Between squeezes of a sealant gun, this part stops the 8 mm tempered rod from being pushed back by 1,500 N. With no thrust on the rod, the thumb of the gripping hand frees it, with 25 N at most.

Heights are from the rod's axis, lengths from the front of two 8 mm pegs at 18 mm above it. The pegs stand out 5.8 mm on either side of a 4.4 mm web and take the load from this part. A spring, 14.6 mm outside, pushes the part rearward round the rod with 17 N. A stop rib 14 mm below the axis ends 3 mm ahead of the pegs; there the part must stand square and let the rod go. In doing so it must push a sleeve round the rod, whose end rests 2.75 mm ahead, at least 0.7 mm forward.

The thumb comes from behind, below the rod. The hold must work at a friction of 0.12. 30,000 a year.

The pegs hold the top while the spring pushes the middle back, so a plate with a close hole tilts and bites the rod, and the load tilts it harder. It is pressed from 3 mm C45, which just fills the space between rib and pegs and so stands square when pressed. It is hardened and plated.

The 8.3 mm hole is countersunk from the rear to a land of 2.15 mm. It locks from a friction of 3.08 / (2 × 18) = 0.09.

A flat plate would move the sleeve only 0.25 mm. A dimple round the hole brings the face 0.5 mm forward and makes that 0.75 mm.

A 5.2 mm slot clears the web and leaves two prongs, 8.4 mm wide, on the pegs. Below, a rounded tab reaches 31 mm down and bends 25° back to meet the thumb. The thumb presses some 40 mm from the pegs, so it needs less than half the force it overcomes at the rod. Stress beside the hole is estimated near 1,200 MPa, to be tested.

CAD program (CadQuery, mm):

```python
"""Brake plate, with y up from the rod's axis and z rearward.

z = 0 is mid-thickness at the hole, 2 mm ahead of the pegs' front when the plate stands square.
"""

import math

import cadquery as cq

SINK_D = 10  # countersinks that lead the rod in
BRAKE_T = 3
BRAKE_HOLE = 8.3
BRAKE_HALF = [(11, -31, 10.5), (11, 22, 3), (2.6, 22, 3), (2.6, 11, 1.5)]
TAB_Y, TAB_R, TAB_ANGLE = -13, 6, 25
DIMPLE_D, DIMPLE, FORM_SIZE = 15, 0.5, 40
BRAKE_PLATE = BRAKE_HALF + [(-x, y, r) for x, y, r in BRAKE_HALF[::-1]]


def outline(corners):
    """A tall block with rounded corners."""
    block = (
        cq.Workplane("XY")
        .polyline([c[:2] for c in corners])
        .close()
        .extrude(FORM_SIZE, both=True)
    )
    for x, y, r in corners:
        block = block.edges(cq.selectors.NearestToPointSelector((x, y, 0))).fillet(r)
    return block


def brake_form():
    """Sheet with the bend of the thumb tab and the dimple round the hole."""
    bottom, top = DIMPLE - BRAKE_T / 2, DIMPLE + BRAKE_T / 2
    angle = math.radians(TAB_ANGLE)
    outer_r = TAB_R + BRAKE_T
    form = (
        cq.Workplane("YZ")
        .moveTo(FORM_SIZE, bottom)
        .lineTo(TAB_Y, bottom)
        .tangentArcPoint((-outer_r * math.sin(angle), outer_r * (1 - math.cos(angle))))
        .polarLine(FORM_SIZE, 180 - TAB_ANGLE)
        .polarLine(BRAKE_T, 90 - TAB_ANGLE)
        .polarLine(FORM_SIZE, -TAB_ANGLE)
        .tangentArcPoint((TAB_Y, top), relative=False)
        .lineTo(FORM_SIZE, top)
        .close()
        .extrude(FORM_SIZE, both=True)
    )
    r = DIMPLE_D / 2
    boss = cq.Solid.makeCone(r - DIMPLE, r + DIMPLE, DIMPLE, cq.Vector(0, 0, -BRAKE_T / 2))
    recess = cq.Solid.makeCone(r - 2 * DIMPLE, r, DIMPLE, cq.Vector(0, 0, BRAKE_T / 2))
    return form.union(cq.Workplane(obj=boss)).cut(cq.Workplane(obj=recess))


result = (
    brake_form()
    .intersect(outline(BRAKE_PLATE))
    .copyWorkplane(cq.Workplane("XY", origin=(0, 0, BRAKE_T / 2)))
    .pushPoints([(0, 0)])
    .cskHole(BRAKE_HOLE, SINK_D, 90)
)
```
